A second temperature probe in a laboratory freezer sits in a bottle of glycol, so that it follows the samples and not each draught from the door. This part holds the bottle at the rear wall.

- Bottle: 38 mm in diameter, straight for 68 mm, 95 mm high in all, 90 g. A lead leaves its top.
- It must stay upright when nudged, and lift out by hand without tools.
- It must stand clear of the rear wall, which the evaporator chills from behind.
- Wall: two M4 threaded inserts, side by side, 28 mm apart and 186 mm above the chamber floor. Their heads stand 1 mm proud.
- Room: the lowest shelf, which lifts off by hand, has its underside 312 mm above the floor. A shelf rail begins 60 mm to the right of the inserts' middle.
- Yearly need: 3,000.
- Surroundings: -25 °C, frost, detergent and 70% ethanol.

An upright bottle needs a floor to stand on and a ring to steady it. One strip folded to a U on its side gives both, with the back as the mounting face. I laser-cut it from 0.91 mm stainless steel and fold it twice. The bottle rubs on the ring's edge, and bare stainless has no paint to lose there.

The ring is a 39 mm hole, 0.5 mm clear of the bottle all round. It lies 59 mm above the floor, where the bottle is still straight. Once lifted over it, the bottle's top is 1 mm below the shelf, so the shelf comes off first.

The hole's centre is 28 mm from the back face, so with the inserts' heads the bottle stands 10 mm off the cold wall. The holder is 52 mm wide and 54 mm deep, which leaves 6.5 mm of metal beside and in front of the hole.

The two screws sit halfway up the back. With the bottle out, a screwdriver reaches them straight from the front.

The four front corners of floor and ring lie just where a hand lifts the bottle. Left square, with their edges sharp from the laser, they could cut it. So I round these corners to a radius of 5 mm, and have all edges deburred on both sides before the sheet is folded, the ring's hole too.

CAD program (OpenSCAD, mm):

```openscad
// Bottle holder. The origin is midway between the screws, on the back face (y = 0)
// and the underside (z = 0), which hangs 156 mm above the chamber floor. The front is at -y.
// All edges are deburred on both sides before folding.

$fn = 96;

T = 0.91;
CLEAR = 4.8;
BOTTLE_D = 38;
BOTTLE_Y = -28;
WIDTH = 52;
DEPTH = 54;
HEIGHT = 60 + T / 2;
SCREW_X = 14;
SCREW_Z = 30;
BEND = 2 * T;  // outer radius of the bends
CORNER = 5;  // radius of the front corners, where a hand lifts the bottle
eps = 0.01;

// Outline from the open front to the back, with bends of radius r.
module outline(r, front) {
    hull() {
        translate([front, BEND - r])
            square([1, HEIGHT - 2 * (BEND - r)]);
        for (z = [BEND, HEIGHT - BEND])
            translate([-BEND, z])
                circle(r);
    }
}

// Sheet folded to a channel that is open to the front.
module folded() {
    rotate([90, 0, 90])
        linear_extrude(WIDTH, center = true)
            difference() {
                outline(BEND, -DEPTH);
                outline(BEND - T, -DEPTH - eps);
            }
}

difference() {
    folded();

    // bottle, through the upper sheet only
    translate([0, BOTTLE_Y, HEIGHT - T - 1])
        cylinder(d = BOTTLE_D + 1, h = T + 2);

    // screws, through the back
    for (x = [-SCREW_X, SCREW_X])
        translate([x, 1, SCREW_Z])
            rotate([90, 0, 0])
                cylinder(d = CLEAR, h = T + 2);

    // front corners of floor and ring
    for (side = [0, 1])
        mirror([side, 0, 0])
            translate([WIDTH / 2 - CORNER, CORNER - DEPTH, -1])
                linear_extrude(HEIGHT + 2)
                    difference() {
                        translate([0, -CORNER - 1])
                            square(CORNER + 1);
                        circle(CORNER);
                    }
}
```
